- Covers the drive motor, switches and circuit board on top of a router's moving carriage.
- Datum: top of the shelf that carries them, its rear edge and centreline.
- The shelf is 450 mm wide and 24 thick, with M5 threads in its side edges, at half thickness, 40 and 240 ahead of the rear edge.
- The motor is 130 square, centred 138 ahead, and 281 high. It must lift out upward.
- Switch flags pass beneath, up to 34 below the datum.
- A plate on the ram passes 458 ahead.
- Cables come in at the back and leave through a 60 mm grommet in the roof, 177 right (seen from the front) and 194 ahead, to a chain whose bracket is welded to the roof.
- A separate hatch closes the back and laps onto the roof, with two M5 screws 123 either side, 200 ahead. Another sheet, welded to the hood, closes the front.
- Dust falls on it; 30 a year.

Two sides and a roof in one piece leave no seam along the roof's side edges. The hood is an arch of 2 mm DC01, laser-cut, bent twice, welded to its front sheet and the chain's bracket, and only then powder-coated.

It is 454 mm wide outside, so it fits over the shelf and screws into its edges. The roof's underside is 285 mm above the shelf, 4 mm over the motor. The sides hang to 31 mm below the shelf's top and pass the flags with 3 mm to spare. At 430 mm long it stays 28 mm from the ram's plate.

An opening in the roof, 220 wide and 240 deep from the rear edge, lets the motor lift out. A shallow wider notch at that edge gives room for the hatch's bend. Clinch nuts beside the opening hold the hatch, since 2 mm sheet is too thin for M5 threads.

The part in FreeCAD (millimetres):

```python
"""Carriage hood: y points up from the sides' lower edges, 31 below the shelf's top, z ahead from the rear edge, and x right as seen from the front."""

import FreeCAD as App
import Part
from FreeCAD import Vector

BACK = Vector(0, 1, 0)
SIDES = (-1, 1)


def row(count, pitch, middle=0):
    return [middle + (k - (count - 1) / 2) * pitch for k in range(count)]


CLEAR = {3: 3.4, 4: 4.5, 5: 5.5, 6: 6.6, 8: 9, 10: 11, 12: 13.5, 16: 17.5, 24: 26}
SHEET = 2
PLATE = 24
SEAT = 15
SEAT_GAP = 40
WALL_TOP = 1260
GUIDE_H = 45
RACK_SCREW_PITCH = 125
RACK_SEAT_HOLES = 3
Y_RACK_SEAT, X_RACK_SEAT = ((RACK_SEAT_HOLES * RACK_SCREW_PITCH - SEAT_GAP, 25, height) for height in (19, 9))
DRIVE_PLATE = (190, 130, 16)
TRUCK_Z = WALL_TOP + SEAT + GUIDE_H
PINION_DROP = TRUCK_Z + PLATE + DRIVE_PLATE[2] - WALL_TOP - Y_RACK_SEAT[2]
BEAM = (250, 400, 10)
BEAM_Z = TRUCK_Z + PLATE + SEAT + BEAM[1] / 2
BEAM_TOP = BEAM_Z + BEAM[1] / 2
RAM_PORT = 60
RAM_COVER = (270, 290)
SEAM = 3
CARRIAGE_W = 450
SHELF_Z = BEAM_TOP + X_RACK_SEAT[2] + PINION_DROP - DRIVE_PLATE[2] - PLATE
HOOD_Y, HOOD_BACK, HOOD_Z, HOOD_TOP = 1680, 2110, 1802, 2120
HOOD_SCREW_YS = (1870, 2070)
HATCH = (220, 240)
HATCH_LAP = 25
HATCH_NUTS = [(x, -200) for x in row(2, 246)]
CLINCH_HOLE = 6.4
Z_BRACKET_AXIS = 42
ROOF_PORT_Y = 1916
Z_CHAIN_X = RAM_COVER[0] / 2 + Z_BRACKET_AXIS


def drill(shape, places, d, depth):
    """Holes from places, each a point and the outward direction there."""
    return shape.cut([Part.makeCylinder(d / 2, depth, point, -up) for point, up in places])


def window(shape, middle, width, length, depth, radius=3):
    """A rounded opening down through the roof, around middle."""
    opening = Part.makeBox(width, depth, length, middle - Vector(width / 2, depth, length / 2))
    corners = [e for e in opening.Edges if abs(e.CenterOfMass.y - (middle.y - depth / 2)) < 1e-6]
    return shape.cut(opening.makeFillet(radius, corners))


def arch(width, height, length, radius):
    """A block with its two upper long edges rounded."""
    block = Part.makeBox(width, height, length, Vector(-width / 2, 0, 0))
    bends = [e for e in block.Edges
             if abs(e.CenterOfMass.y - height) < 1e-6 and abs(abs(e.CenterOfMass.x) - width / 2) < 1e-6]
    return block.makeFillet(radius, bends)


width, height = CARRIAGE_W + 2 * SHEET, HOOD_TOP - HOOD_Z
length = HOOD_BACK - HOOD_Y
hood = arch(width, height, length, 2 * SHEET).cut(arch(width - 2 * SHEET, height - SHEET, length, SHEET))
hood = drill(hood, [(Vector(Z_CHAIN_X, height, HOOD_BACK - ROOF_PORT_Y), BACK)], RAM_PORT, SHEET)
for across, along in (HATCH, (HATCH[0] + 2 * (HATCH_LAP + SEAM), 3 * SHEET)):  # under the hatch, and under its bend
    hood = window(hood, Vector(0, height, 0), across, 2 * along, SHEET)
hood = drill(hood, [(Vector(x, height, -y), BACK) for x, y in HATCH_NUTS], CLINCH_HOLE, SHEET)
hood = drill(hood, [(Vector(s * width / 2, SHELF_Z + PLATE / 2 - HOOD_Z, HOOD_BACK - y), Vector(s, 0, 0)) for s in SIDES for y in HOOD_SCREW_YS], CLEAR[5], SHEET)

result = hood.removeSplitter()
Part.show(result)
```
